Design the frame that finishes the touch screen on top of a hotel robot; 1,500 are needed a year. The screen stands on the floor of a well, 204 x 120 mm with 14 mm corners, whose walls lean outward and whose back opens into a bay for buttons. Measured from that floor and the well's middle, the screen's case is 178 x 104 mm and 23.5 mm high, and its glass, 158 x 88 mm, rises to 26 mm. The frame must hide the case and the gap to the well, leave the glass free and level with its top, and stand up to fingers and daily wiping. No fixing may show.

It is a shallow hood with a window, moulded face up in ABS. At its foot it measures 202 x 118 mm with 13 mm corners, which leaves 1 mm to the well's walls.

The hood's face lies 26 mm above the well's floor and its top is 2.3 mm thick. Adhesive tape 0.2 mm thick holds it to the case at 23.5 mm, and its face is level with the glass: 23.5 + 0.2 + 2.3 = 26 mm. A top of 2.5 mm would leave the tape no room, and the face would stand 0.2 mm too high. The foot ends 0.5 mm above the well's floor, or it might stand there before the tape is pressed; the hood itself is thus 25.5 mm high. The window is 159 x 89 mm: 0.5 mm of play on each side of the glass.

The side walls are 2.5 mm thick and lean 3° inside and out, so the hood leaves the tool without scuffing. Even at the top the inside keeps at least 3 mm from the case. A 3 mm radius round the upper edge suits hands and cloths, and 1.25 mm in the inner corner helps the plastic flow.

The part in FreeCAD (millimetres):

```python
"""Screen bezel."""

import math

import FreeCAD as App
import Part
from FreeCAD import Vector

BEZEL = (202, 118, 26)
DISPLAY = (158, 88)
THIN_WALL = 2.5
THIN_COVE_R = 1.25
TOP_T = 2.3  # leaves 0.2 for the tape on the case, which is 23.5 high
FOOT_GAP = 0.5  # to the well's floor, at z = 0


def rounded_rectangle(width, depth, radius, z=0):
    """A centred wire, counterclockwise from the right side."""
    x, y = width / 2, depth / 2
    cx, cy = x - radius, y - radius

    def corner(px, py, start):
        circle = Part.Circle(Vector(px, py, z), Vector(0, 0, 1), radius)
        return Part.ArcOfCircle(circle, start, start + math.pi / 2).toShape()

    return Part.Wire([
        Part.LineSegment(Vector(x, -cy, z), Vector(x, cy, z)).toShape(),
        corner(cx, cy, 0),
        Part.LineSegment(Vector(cx, y, z), Vector(-cx, y, z)).toShape(),
        corner(-cx, cy, math.pi / 2),
        Part.LineSegment(Vector(-x, cy, z), Vector(-x, -cy, z)).toShape(),
        corner(-cx, -cy, math.pi),
        Part.LineSegment(Vector(-cx, -y, z), Vector(cx, -y, z)).toShape(),
        corner(cx, -cy, 3 * math.pi / 2),
    ])


def tapered_block(width, depth, radius, height, taper, top_fillet):
    """A rounded block that narrows upwards, with its top edges filleted."""
    inset = height * math.tan(math.radians(taper))
    bottom = rounded_rectangle(width, depth, radius)
    top = rounded_rectangle(width - 2 * inset, depth - 2 * inset, radius - inset, height)
    block = Part.makeLoft([bottom, top], True, True)
    top_edges = [e for e in block.Edges if e.BoundBox.ZMin > height - 0.01]
    return block.makeFillet(top_fillet, top_edges)


def make_screen_bezel():
    width, depth, height = BEZEL
    bezel = tapered_block(width, depth, 13, height, 3, 3)
    cavity = tapered_block(
        width - 2 * THIN_WALL, depth - 2 * THIN_WALL, 13 - THIN_WALL,
        height - TOP_T, 3, THIN_COVE_R,
    )
    bezel = bezel.cut(cavity)

    window = Part.Face(rounded_rectangle(DISPLAY[0] + 1, DISPLAY[1] + 1, 2))
    bezel = bezel.cut(window.extrude(Vector(0, 0, height + 1)))

    below = Part.makeBox(
        width + 2, depth + 2, FOOT_GAP + 1,
        Vector(-width / 2 - 1, -depth / 2 - 1, -1),
    )
    return bezel.cut(below)


result = make_screen_bezel()
Part.show(result)
```
